The holder carries the blade of a knife that saws 8 mm at 150 Hz, so every gram slows it. Heights in mm from the tool's lower end; the holder's lower face travels from 0 to 8.

- Bronze guide: rectangular, 8 x 8.5 (8.5 front to back), corners R1, from 0.5 to 27; round, 11 bore, from 45 to 62. The blade screw stands proud of the head and travels in a slot through the guide's right wall, 3.4 wide, from 1.7 to 14.3.
- Rod: 5 diameter, M3 tapped, 53 above the holder's face.
- Blades: shank 5.5 wide, 0.63 to 1.5 thick, 10 held and 20 free, cutting towards the front.
- An M3x4 set screw holds the blade. Its key comes in at 12, right, with the holder fully raised.
- A blocked cut pushes the tip back with 200 N. The blade may break, the holder may not.
- 400 a year.

O1 tool steel, hardened, gives a hard sliding surface and a strong waist. The piece is turned, its head milled, and head and land are ground.

The head, 7.97 × 8.47 mm and 17 long, stays in the rectangular guide at both ends of travel, but for its lowest 0.5 mm when it is down. The round land, 47 to 53 above the face, stays in the round bore. Between them a 5.5 mm waist saves about 13 g. At 200 N the land carries 200 × 29/41 = 141 N, and 141 N × 30 mm bends the waist to 260 MPa.

The pocket is 1.6 × 5.55 mm, closed on all four sides at its mouth, so form takes the cutting moment. It is broached into a window whose flat roof stops every blade at 10 mm.

The screw sits 12 − 8 = 4 mm above the face and presses the blade against the far wall. The thinnest blade then lies on the axis.

The part in FreeCAD (millimetres):

```python
"""Blade holder. z = 0 is its own lower face, which travels from 0 to 8 above the tool's lower end; +x is right, -y is front."""

import FreeCAD as App
import Part
from FreeCAD import Vector
from math import cos, radians

LEFT = Vector(-1, 0, 0)
M3_D = 3
EDGE = 0.3
LEAD_IN = 0.5
SLIP = 0.03
BLADE_W = 5.5
BLADE_T = 0.63
BLADE_SEAT = 10
GUIDE_X = 8
GUIDE_Y = 8.5
SLIDER_R = 1.1
GUIDE_D = 11
HOLDER_D, HOLDER_WAIST_D = GUIDE_D - SLIP, 5.5
HOLDER_HEAD, HOLDER_WAIST, HOLDER_LAND, HOLDER_L = 17, (20, 44), 47, 53
STUD_L, STUD_RELIEF_D, STUD_RELIEF_W = 6, 2.3, 1.1
CENTRE_D = 1.5  # 60 degree centre hole in the stud's end
CENTRE_L = CENTRE_D * cos(radians(30))
POCKET_T, POCKET_W = 1.6, BLADE_W + 0.05
POCKET_X = (POCKET_T - BLADE_T) / 2
WINDOW_H = 2.5
WINDOW_Z = BLADE_SEAT - WINDOW_H / 2
BLADE_SCREW_Z = 4
CLAMP_HOLE_L = 3.5  # ends in the pocket: the far wall backs the blade
HOLDER_TOP = HOLDER_L + STUD_L

# Half section of the turned piece: (diameter, z)
HOLDER_BODY = [
    (0, 0),
    (HOLDER_D - 2 * LEAD_IN, 0),
    (HOLDER_D, LEAD_IN),
    (HOLDER_D, HOLDER_HEAD),
    (HOLDER_WAIST_D, HOLDER_WAIST[0]),
    (HOLDER_WAIST_D, HOLDER_WAIST[1]),
    (HOLDER_D, HOLDER_LAND),
    (HOLDER_D, HOLDER_L - EDGE),
    (HOLDER_D - 2 * EDGE, HOLDER_L),
]
HOLDER_STUD = [
    (STUD_RELIEF_D, HOLDER_L),
    (STUD_RELIEF_D, HOLDER_L + STUD_RELIEF_W),
    (M3_D, HOLDER_L + STUD_RELIEF_W),
    (M3_D, HOLDER_TOP - EDGE),
    (M3_D - 2 * EDGE, HOLDER_TOP),
]
HOLDER_CENTRE = [(CENTRE_D, HOLDER_TOP), (0, HOLDER_TOP - CENTRE_L)]

points = [Vector(d / 2, 0, z) for d, z in HOLDER_BODY + HOLDER_STUD + HOLDER_CENTRE]
section = Part.Face(Part.makePolygon(points + points[:1]))
holder = section.revolve(Vector(0, 0, 0), Vector(0, 0, 1), 360)

# Slider: the head's flats and rounded corners
slider_x, slider_y = GUIDE_X - SLIP, GUIDE_Y - SLIP
slider = Part.makeBox(slider_x, slider_y, HOLDER_WAIST[0], Vector(-slider_x / 2, -slider_y / 2, 0))
slider = slider.makeFillet(SLIDER_R, [e for e in slider.Edges if e.BoundBox.ZLength > 1])
holder = holder.cut(Part.makeCylinder(HOLDER_D, HOLDER_WAIST[0]).cut(slider))

# Blade pocket, with its mouth chamfered
pocket = Part.makeBox(POCKET_T, POCKET_W, WINDOW_Z, Vector(POCKET_X - POCKET_T / 2, -POCKET_W / 2, 0))
holder = holder.cut(pocket)
mouth = [
    e for e in holder.Edges
    if abs(e.CenterOfMass.z) < 1e-4
    and abs(e.CenterOfMass.x) < POCKET_T
    and abs(e.CenterOfMass.y) < POCKET_W / 2 + 0.01
]
holder = holder.makeChamfer(EDGE, mouth)

# Window, from the pocket's back wall out through the front
x0, x1 = POCKET_X - POCKET_T / 2, POCKET_X + POCKET_T / 2
y = POCKET_W / 2
r = WINDOW_H / 2
z0, z1 = WINDOW_Z - r, WINDOW_Z + r
slot = Part.Wire([
    Part.LineSegment(Vector(x0, y, z0), Vector(x1, y, z0)).toShape(),
    Part.Arc(Vector(x1, y, z0), Vector(x1 + r, y, WINDOW_Z), Vector(x1, y, z1)).toShape(),
    Part.LineSegment(Vector(x1, y, z1), Vector(x0, y, z1)).toShape(),
    Part.Arc(Vector(x0, y, z1), Vector(x0 - r, y, WINDOW_Z), Vector(x0, y, z0)).toShape(),
])
holder = holder.cut(Part.Face(slot).extrude(Vector(0, -GUIDE_Y, 0)))

# Clamp screw's hole
holder = holder.cut(Part.makeCylinder(M3_D / 2, CLAMP_HOLE_L, Vector(GUIDE_X / 2, 0, BLADE_SCREW_Z), LEFT))

result = holder.removeSplitter()
Part.show(result)
```
